On the undriven side of a camera cradle, a short axle lets the cradle turn in a ball bearing. The cradle's aluminium plate is 12 mm thick with a 30 mm bore. Facing it, 4 mm away, is a fixed block with the bearing, 20 × 42 × 12 mm, flush with its face. The axle must hold the bearing's inner ring at that distance without touching the outer one. A split tool, 4 mm thick with a 37 mm bore, is laid in the gap to push the outer ring into its block. In a hard stop the axle carries about 470 N across. Tilt turns endlessly at up to 120 degrees a second. Six are needed a year.

The bearing's bore sets the size here, not the load. With 470 N acting 10 mm from the plate, a 20 mm journal bends by 4.7 N m, or 6 MPa. What matters is that the fits run true to each other, so the axle is turned from bar and its journal ground. Stainless 303 cuts cleanly and needs no coating that would change the fits.

A 30.05 mm spigot presses into the plate over its full 12 mm, up to a flange of 36 mm. From there a 26 mm collar steps out to the bearing. Flange and collar are 2 mm each and make up the 4 mm gap. The collar touches only the inner ring, and the flange stays 2 mm clear of the bearing and inside the tool's 37 mm bore.

The journal is 20.012 mm, a light press fit, and 12 mm long like the bearing. Both ends have a lead-in.

The model, in FreeCAD:

```python
"""Tilt axle."""

import FreeCAD as App
import Part
from FreeCAD import Vector

PAD = 12
LEAD_IN = 0.5
JOURNAL_PRESS = 0.012


def turned(profile):
    """A profile of (diameter, z), revolved about z."""
    points = [Vector(d / 2, 0, z) for d, z in profile]
    face = Part.Face(Part.makePolygon([*points, points[0]]))
    return face.revolve(Vector(0, 0, 0), Vector(0, 0, 1), 360)


HUB_FACE = 45
HUB_PILOT = 30
MODULE_MIDDLE = -42
YOKE_Y = 305
TILT_SEAT = -YOKE_Y - MODULE_MIDDLE
SWING_Y = (TILT_SEAT + HUB_FACE + PAD + 23, 243)
TILT_BEARING = (20, 42, 12)
IDLER_GAP, AXLE_JOURNAL = YOKE_Y - SWING_Y[1] - 2 * 23 - PAD, TILT_BEARING[0] + JOURNAL_PRESS

press, end = HUB_PILOT + 0.05, -IDLER_GAP - TILT_BEARING[2]
axle = turned([
    (0, end), (19, end), (AXLE_JOURNAL, end + LEAD_IN), (AXLE_JOURNAL, -IDLER_GAP),
    (26, -IDLER_GAP), (26, -2), (36, -2), (36, 0),
    (press, 0), (press, PAD - 1), (press - 2, PAD), (0, PAD),
])

result = axle
Part.show(result)
```
